Inside a robot finger's joint, this part closes the gearbox from below. Origin on the output axis, z toward the gear cover.
- Cover: seat at z 3; 2 mm dowels at (-3.7, -8.75), (7, -18.5); M1.6 threads at (-6.7, -9.5), (6.6, -21.9).
- Case: inside 17.6 mm wide, round about the axis, back to y -24.2, waisted to 13.3 mm at y -5; ledge at z -3.9.
- Motor: 14 mm, at (-2, -17.4), front z 1.9, nose 2.5 mm. The case cools it.
- Gear bushes, 3 mm: (-5.01, -20.33), (-4.39, -15.07). Gear pins, 2 mm: (1.49, -15.17) from z 2; (3.43, -9.18) from z -3.2. Hardened gears on both pins rub on this part, at z 3 and -0.8; the lower one is 5.4 mm across.
- Output wheel: 15.7 mm across, underside z -0.6. Its bearing, 14 × 3 mm, lies at z -3.8 to -0.8 and takes 340 N.
- Circuit board: top z -4.8, screws at (6, -13.6), (-0.3, -8.3).
- 3,000 a year.

Two hardened gears rub on this part, so it is phosphor bronze and needs no thrust washers. All the gear centres depend on it. I mill their bores from the cover side in one setting, so their spacing doesn't hang on a second clamping.

It is 6.7 mm thick at the dowels. Round the output wheel it drops to a deck at z -0.8, which holds the longer pin. Over the motor only a 1.1 mm web remains, which holds two bushes and the shorter pin. Below that web the frame is cut away round nearly half of the motor, so the can faces the case that cools it. Beside the longer pin the deck breaks into the motor's seat and leaves no web: the can, bonded in, closes that opening of about 4.5 × 1.5 mm.

The bearing's seat is 14.02 mm, bonded and not pressed, because a press fit would close the thin ring's clearance. A lip with a 13.4 mm bore stops it from below. Two 3 mm bosses, 1.1 mm high, carry the board. The outline leaves 0.03 mm to the case all round.

CAD program (CadQuery, mm):

```python
"""Gear frame. Dowelled and screwed under the cover, it closes the gearbox and carries motor, ball bearing, gear pins and board."""

from math import acos, atan2, cos, degrees, dist, radians, sin, sqrt
import cadquery as cq


def polar(radius, angle, centre=(0, 0)):
    return centre[0] + radius * cos(radians(angle)), centre[1] + radius * sin(radians(angle))


def heading(a, b):
    return degrees(atan2(b[1] - a[1], b[0] - a[0]))


HALF, REACH, SIDE = 9.6, 25, 11
COVER_SCREWS = [(side * 8.1, -4.8) for side in (1, -1)]  # clear of the output wheel
WALL = 0.8
FIT = 0.03
SMALL_LEAD_IN = 0.2
FRAME_LOW, FRAME_DECK, FRAME_TOP = -3.7, -0.8, 3
FRAME_STEP = [(-HALF, -6.9), (-4.2, -6.9), (-1.8, -7.9), (-1.8, -12.2), (HALF, -12.2)]  # round the last mesh
GEARBOX_SCREWS, GEARBOX_SCREW_Z = [(-6.7, -9.5), (6.6, -21.9)], 0.6
GEARBOX_DOWELS = [(-3.7, -8.75), (7, -18.5)]
GEARBOX_DOWEL_Z = 1
BOARD_Z, BOARD_T = -5.6, 0.8
BOARD_SCREWS = [(6, -13.6), (-0.3, -8.3)]
BEARING = (9, 14, 3)
BOND = 0.02  # play of a bonded seat, which leaves a thin ring its bore
BEARING_SEAT = BEARING[1] + BOND
BEARING_LIP = 13.4
BEARING_Z = FRAME_DECK - BEARING[2]
LIP_R, LIP_T, LIP_END = 7.5, 0.3, -3  # the bearing's shoulder, left open below y -3 for the motor drivers on the circuit board
MOTOR_AT = (-2, -17.4)
MOTOR_D = 14
MOTOR_FACE = 1.9
NOSE_D = 2.5
REAM_ROOM = 0.55
BUSH_D = 3
GEAR_PIN_D, GEAR_PINS = 2, {3: (2, 7.8), 4: (-3.2, 11.8)}  # gears 3 and 4 are hollow and turn on fixed pins: foot, length
STAGES = {1: (0.2, 9, 33, 3.4, 4.6), 2: (0.2, 10, 43, 7.85, 8.65), 3: (0.25, 10, 37, 5.85, 7.6), 4: (0.3, 14, 28, 3.2, 5.6), 5: (0.4, 11, 38, -0.6, 3)}
CENTRES = {k: s[0] * (s[1] + s[2]) / 2 for k, s in STAGES.items()}
AXLE = {0: MOTOR_AT, 4: polar(CENTRES[5], -69.5), 5: (0, 0)}
AXLE[3] = polar(CENTRES[4], -108, AXLE[4])
AXLE[2] = polar(CENTRES[3], 179, AXLE[3])
SPAN = dist(AXLE[0], AXLE[2])
AXLE[1] = polar(CENTRES[1], heading(AXLE[0], AXLE[2]) + degrees(acos((CENTRES[1] ** 2 + SPAN ** 2 - CENTRES[2] ** 2) / (2 * CENTRES[1] * SPAN))), AXLE[0])
NOTCH_D = 3.4
CLEAR = {1.6: 1.8, 2: 2.2, 2.5: 2.7, 3: 3.4}


def bore(x, y, z, d, depth, lead_in=0):
    """A cutter that goes down from z, flared at its mouth by the lead-in."""
    profile = cq.Workplane("XZ", origin=(x, y, z)).moveTo(0, 0).lineTo(d / 2 + lead_in, 0)
    if lead_in:
        profile = profile.lineTo(d / 2, -lead_in)
    return profile.lineTo(d / 2, -depth).lineTo(0, -depth).close().revolve(360, (0, 0, 0), (0, 1, 0))


def reamed(x, y, z, d, depth, lead_in=0):
    """A blind seat, drilled a little deeper for the reamer."""
    return bore(x, y, z, d, depth, lead_in).union(bore(x, y, z, d - 0.2, depth + REAM_ROOM))


def room(inset, low, top):
    """The inside of the case in plan, waisted round the two cover screws."""
    r, waist, (_, y) = HALF - WALL - inset, 6.65 - inset, COVER_SCREWS[0]
    side = [(r, 0), (r, y + 2.75 + inset / 2), (waist, y + 0.6 + inset / 2), (waist, y - 0.9 - inset / 2), (r, y - 3.05 - inset / 2), (r, -REACH + WALL + inset)]
    plan = cq.Workplane("XY", origin=(0, 0, low)).moveTo(*side[0])
    for point in side[1:] + [(-u, v) for u, v in side[::-1]]:
        plan = plan.lineTo(*point)
    body = plan.threePointArc((0, r), (r, 0)).close().extrude(top - low)
    return body.edges("|Z").filter(lambda e: e.Center().y < -0.1).fillet(1.7)


frame = room(FIT, FRAME_LOW, FRAME_TOP)

step = (
    cq.Workplane("XY", origin=(0, 0, FRAME_DECK))
    .polyline([*FRAME_STEP, (HALF, HALF), (-HALF, HALF)])
    .close()
    .extrude(FRAME_TOP - FRAME_DECK)
    .edges("|Z")
    .edges(cq.selectors.NearestToPointSelector((*FRAME_STEP[3], (FRAME_DECK + FRAME_TOP) / 2)))
    .fillet(2.1)
)
frame = frame.cut(step)

frame = frame.cut(bore(*MOTOR_AT, MOTOR_FACE, MOTOR_D + 0.1, SIDE))
frame = frame.cut(
    cq.Workplane("XY", origin=(-HALF, -REACH, FRAME_LOW))
    .box(2.2 + HALF, -13.2 + REACH, MOTOR_FACE - FRAME_LOW, centered=False)
)

for axle, d in ((0, NOSE_D), (1, BUSH_D), (2, BUSH_D), (3, GEAR_PIN_D)):  # right through: the motor's nose, two bushes pressed down to an anvil in the motor's seat, and a bonded pin
    frame = frame.cut(bore(*AXLE[axle], FRAME_TOP, d, SIDE, SMALL_LEAD_IN))
frame = frame.cut(bore(*AXLE[4], FRAME_DECK, GEAR_PIN_D, FRAME_DECK - GEAR_PINS[4][0], SMALL_LEAD_IN))
frame = frame.cut(bore(*AXLE[4], FRAME_DECK, GEAR_PIN_D - 0.2, SIDE))

for x, y in GEARBOX_DOWELS:
    frame = frame.cut(reamed(x, y, FRAME_TOP, GEAR_PIN_D, FRAME_TOP - GEARBOX_DOWEL_Z, SMALL_LEAD_IN))
for x, y in GEARBOX_SCREWS:
    frame = frame.cut(bore(x, y, FRAME_TOP, CLEAR[1.6], SIDE))
    frame = frame.cut(bore(x, y, GEARBOX_SCREW_Z, NOTCH_D - 0.2, SIDE))
for x, y in BOARD_SCREWS:
    boss = cq.Workplane("XY", origin=(x, y, FRAME_LOW)).circle(3 / 2).extrude(BOARD_Z + BOARD_T - FRAME_LOW)
    frame = frame.union(boss).cut(bore(x, y, FRAME_TOP, 1.6, SIDE))

lip_x = sqrt(LIP_R ** 2 - LIP_END ** 2)
lip = (
    cq.Workplane("XY", origin=(0, 0, FRAME_LOW))
    .moveTo(lip_x, LIP_END)
    .threePointArc((0, LIP_R), (-lip_x, LIP_END))
    .close()
    .extrude(BEARING_Z - LIP_T - FRAME_LOW)
)
frame = frame.union(lip)
frame = frame.cut(bore(0, 0, FRAME_DECK, BEARING_SEAT, BEARING[2], SMALL_LEAD_IN))
frame = frame.cut(bore(0, 0, FRAME_DECK, BEARING_LIP, SIDE))

result = frame
```
